- Function: holds the idler pulley of a linear axis, lets its axle slide to tension the belt, and carries an end buffer.
- Datum: the idler's nominal axis, on the centre plane; +x points to the drive end.
- End plate: flat at x -41; M4 screws at y ±35, h -9.5 and 18. From it, M5 tension screws reach the axle at y ±27, h 0, and M5 locking screws at y ±37, h 0.
- Idler: 66 mm across its flanges, 41.7 wide with spacers; axle 15 x 85, to slide from x -7 to +3.
- Buffer: foot at x 46; pads 25 x 32 at y ±27, h 7; M4 screws at y ±7, h 7.
- Room: deck at h -15, belt passing at h 26.5, walls at y ±45.5.
- Loads: 1,000 N on the axle; 19.5 kN on the buffer in an emergency stop.
- Production: 400 a year.

The buffer's 19.5 kN has to reach the end plate past a turning pulley. A fork does that: two arms 22.5 mm wide stand behind most of each pad and carry the push straight back. At the axle slots each arm keeps 23.8 mm of its 39 mm height, so the mean stress is 9,750 / (22.5 x 23.8) = 18 MPa. The pad's middle lies 5.25 mm inside the arm's, which adds 9,750 x 5.25 / (23.8 x 22.5² / 6) = 25 MPa of bending at the arm's inner face. It also lies 2 mm below the centroid of the slotted section, which adds about 5 MPa at the lower edge. That makes nearly 50 MPa at the worst corner; 6061-T6 yields at about 240.

It is milled from a block of 6061. At 87 x 39 mm it stays 2 mm off the walls, 1 mm off the deck and 1.5 mm under the belt. The gap between the arms is 42 mm, for the 41.7 mm of idler and spacers. An 8 mm yoke closes the fork at x 38; with the axle fully slack, the flanges just clear its round corners, by about 0.3 mm.

The slots are 15.2 mm high and give the 10 mm of travel. The tension screws pass freely through 5.5 mm holes. The locking screws have 15 mm of thread.

The model, in build123d:

```python
"""Idler bracket. A fork that is screwed to the end plate, clear of the body's walls. Its yoke carries the buffer, and the axle slides in its arms.
Its origin is the middle of the idler."""

from build123d import *

STROKE, OVERRUN = 2150, 4
LENGTH = STROKE + 545
CAP_LENGTH, HOUSING_LENGTH = 12, 100
BODY_END = LENGTH - HOUSING_LENGTH
HOME_X = BODY_END - 173
SHAFT_H = 50
IDLER_X = 53
PITCH = {3: 0.5, 4: 0.7, 5: 0.8, 6: 1}
CLEAR = {3: 3.4, 4: 4.5, 5: 5.5, 6: 6.6}
DECK_H = 35
TUNNEL_WIDTH = 42
SADDLE_LENGTH = 248
BUFFER_LENGTH, BUFFER_H = BODY_END - HOME_X - OVERRUN - SADDLE_LENGTH / 2, 57
BUFFER_YS = (-7, 7)
EDGE = 2
IDLER_BEARING = dict(bore=15, outside=35, width=11, split=21.4, seal=30.4, corner=0.6)
BRACKET_WIDTH, BRACKET_HEIGHT, BRACKET_UNDER_H, BRACKET_YOKE, FORK_R = 87, 39, DECK_H + 1, 8, 7.5
BRACKET_END = HOME_X - STROKE - OVERRUN - SADDLE_LENGTH / 2 - BUFFER_LENGTH
BRACKET_SCREWS, BRACKET_THREAD = [(y, h) for y in (-35, 35) for h in (-9.5, 18)], 10
TAKE_UP, SLACK = 7, 3  # the axle's travel toward the end plate and away from it; one tooth of the belt is 4
AXLE_SLOT, AXLE_SLOT_X = IDLER_BEARING["bore"] + 0.2, (SLACK - TAKE_UP) / 2
PULL_YS = (-27, 27)
LOCK_YS = (-37, 37)
LOCK_THREAD = 15
AHEAD = (1, 0, 0)
BACK = (-1, 0, 0)
UNDER = (Align.CENTER, Align.CENTER, Align.MAX)
CUT = Mode.SUBTRACT


def facing(way, x, y, z):
    """A place on a face that looks that way."""
    return Location(Plane((x, y, z), x_dir=(0, 1, 0) if abs(way[0]) == 1 else (1, 0, 0), z_dir=way))


def block(xs, ys, zs, mode=Mode.ADD):
    with Locations((min(xs), min(ys), min(zs))):
        Box(*(abs(b - a) for a, b in (xs, ys, zs)), align=Align.MIN, mode=mode)


def bore(places, d, depth):
    with Locations(*places):
        Cylinder(d / 2, depth, align=UNDER, mode=CUT)


def drill(places, d, depth):
    """Blind holes that end in the drill's point."""
    bore(places, d, depth)
    with Locations(*(place * Pos(0, 0, -depth) for place in places)):
        Cone(0, d / 2, 0.3 * d, align=UNDER, mode=CUT)


def tap(places, m, depth):
    """Blind threads, drilled three pitches deeper."""
    drill(places, m - PITCH[m], depth + 3 * PITCH[m])
    bore(places, m, depth)


start, end, low = CAP_LENGTH - IDLER_X, BRACKET_END - IDLER_X, BRACKET_UNDER_H - SHAFT_H
with BuildPart() as bracket:
    block((start, end), (-BRACKET_WIDTH / 2, BRACKET_WIDTH / 2), (low, low + BRACKET_HEIGHT))
    chamfer(bracket.edges().filter_by(Axis.Z), EDGE)
    with BuildSketch(Plane.XY.offset(low)):
        with Locations((start, 0)):
            RectangleRounded(2 * (end - BRACKET_YOKE - start), TUNNEL_WIDTH, FORK_R)
    extrude(amount=BRACKET_HEIGHT, mode=CUT)
    with BuildSketch(Plane.XZ):
        with Locations((AXLE_SLOT_X, 0)):
            SlotCenterToCenter(TAKE_UP + SLACK, AXLE_SLOT)
    extrude(amount=BRACKET_WIDTH, both=True, mode=CUT)
    tap([facing(BACK, start, y, h) for y, h in BRACKET_SCREWS], 4, BRACKET_THREAD)
    # In each arm a tension screw draws the axle back, and a set screw locks it.
    bore([facing(BACK, start, y, 0) for y in PULL_YS], CLEAR[5], -start)
    locks = [facing(BACK, start, y, 0) for y in LOCK_YS]
    bore(locks, 5, -start)
    drill(locks, CLEAR[5], -start - TAKE_UP - AXLE_SLOT / 2 - LOCK_THREAD)
    bore([facing(AHEAD, end, y, BUFFER_H - SHAFT_H) for y in BUFFER_YS], 4, BRACKET_YOKE + 1)

result = bracket.part
```
